The pump's hose is clamped to a port at the rear of our plasma cleaner. A tug on that hose must end in the frame, not in the thin rear panel or the bellows inside. Design the piece between port and frame.

Datum is the port's axis, which is level and points backward. The port has a round plate, 54 mm across, with three M4 threads on a 42 mm circle, one at the top. From it a 30 mm barrel runs out through the rear panel and ends in a 30 mm flange. The port is already in place when your part goes on, from behind.

The frame offers a level tube, 22 mm high, with its middle 67 mm below the axis. It has two M4 threads, 28 mm either side. Its rear face is flush with that of the port's plate. The rear panel is about 21 mm further back.

Take 100 N along the axis for a hose pulled by hand. Indoors, dry. Build rate: 200 a year.

Port plate and frame tube lie in one plane, so a flat blank joins them and nothing has to be folded. It is cut by laser from galvanised steel, which needs no coat in a dry room.

The blank is 80 x 109 mm. It covers the port's plate above and the full height of the tube below. The opening is 31 mm, so the blank slips over the 30 mm flange and barrel with 0.5 mm all round. Five 4.5 mm holes take the M4 screws, all driven from behind.

The thickness follows from the pull. 100 N at 67 mm above the lower screws is 6,700 N mm. Across those two holes 71 mm of metal remain. At 3 mm that gives 6,700 / 106 = 63 MPa, against a yield of about 140. At 2 mm it would be 142 MPa, and the bracket would start to bend for good.

CAD program (CadQuery, mm):

```python
"""Port bracket. Takes the pull of the bellows and of the pump's hose to the frame; the port's axis is z."""

import math
import cadquery as cq


def grid(xs, ys):
    return [(x, y) for x in xs for y in ys]


def bolt_circle(d, count, start=90):
    return [(d / 2 * math.cos(a), d / 2 * math.sin(a)) for a in (math.radians(start + 360 * k / count) for k in range(count))]


CLEAR = {2.5: 2.9, 3: 3.4, 4: 4.5, 5: 5.5, 6: 6.6}  # ISO 273
KF_D = 30
HEIGHT = 480
FOOT_H = 15
TUBE = 22
INNER_H = HEIGHT - 2 * TUBE
TOP_Z = FOOT_H + HEIGHT
LOWER_H = 190
UPPER_H = INNER_H - LOWER_H - TUBE
UPPER_Z = TOP_Z - TUBE - UPPER_H / 2
BEARER_Z = 245
PANEL_GAP = 0.5
PUMP_AT = (-38, -38)
PORT_PLATE = 54
PORT_HOLES = bolt_circle(42, 3)
PORT_BRACKET_W, PORT_BRACKET_T, PORT_BRACKET_R, PORT_BRACKET_SCREWS = 80, 3, 4, (-28, 28)
PORT_RISE = UPPER_Z + PUMP_AT[1] - (BEARER_Z + TUBE / 2)

result = (
    cq.Workplane("XY", origin=(0, -PORT_RISE - TUBE / 2, 0))
    .box(
        PORT_BRACKET_W,
        TUBE / 2 + PORT_RISE + PORT_PLATE / 2 + PORT_BRACKET_R,
        PORT_BRACKET_T,
        centered=(True, False, False),
    )
    .edges("|Z")
    .fillet(PORT_BRACKET_R)
    .faces(">Z")
    .workplane(origin=(0, 0, 0))
    .hole(KF_D + 2 * PANEL_GAP)
    .pushPoints(PORT_HOLES + grid(PORT_BRACKET_SCREWS, (-PORT_RISE,)))
    .hole(CLEAR[4])
)
```
